In a robot vacuum, the fan sucks through a plastic duct that stands open side down on the chassis floor. The joint between them needs a seal, which should also quieten the floor there.

Datum: the corner where the foot's rear and inboard sides would meet, x forward, y outboard. The duct's foot is 58.8 x 52.9 mm outside, with corner radii of about 3.5 mm on both rear corners, 14 mm front inboard and 22 mm front outboard. Its wall is 2 mm thick. Three screws pull the duct down until 1.4 mm is left between foot and floor. One of them enters a pillar that rises from the floor inside the duct, at x 16.0, y 6.1; with its rounded root it is 7.8 mm across. Other ribs and walls stand close outside the foot, so keep to its outline.

Clean, dry air, for the life of the robot. 300,000 a year.

A 1.4 mm gap under a thin wall is a job for soft foam. Sheet 2 mm thick is squeezed by 30%, which seals against small unevenness without bending the duct.

The pad follows the foot's outline to within 0.1 mm, so the whole wall lands on it and nothing catches on the ribs outside. It is a full sheet and not a ring: the middle covers the floor under the fan and damps it, and a sheet is far easier to lay straight than a 2 mm wide loop.

Self-adhesive foam, die-cut, sticks to the floor before the duct goes on. An 8 mm hole clears the pillar's rounded root and also locates the pad. The pillar stands close to the inboard wall, yet 2.2 mm of foam remains outside the hole, just enough to carry the 2 mm wall there.

CAD program (CadQuery, mm):

```python
"""Duct pad. Seals the duct's foot on the floor pan, and damps the fan's noise.

x and y count from the robot's centre, z from the floor's top; the brief's datum lies at x -97.05, y 46.85.
"""

import cadquery as cq

BAY_X = -98
FOAM_T = 2
DUCT_PILLAR = (-81, 53)

DUCT_REAR = BAY_X + 0.7
INSET = 0.2  # the pad's edge lies this far inside the duct's

x0, x1 = DUCT_REAR + INSET, -38 - INSET
y0, y1 = 46.6 + INSET, 100 - INSET

pad = (
    cq.Workplane("XY", origin=(x0, y0, 0))
    .box(x1 - x0, y1 - y0, FOAM_T, centered=False)
    .edges("|Z and <X").fillet(3.7 - INSET)
    .edges("|Z and >X and <Y").fillet(14 - INSET)
    .edges("|Z and >X and >Y").fillet(22 - INSET)
    .faces(">Z").workplane(origin=(0, 0, 0))
    .pushPoints([DUCT_PILLAR])
    .hole(8)
)

result = pad
```
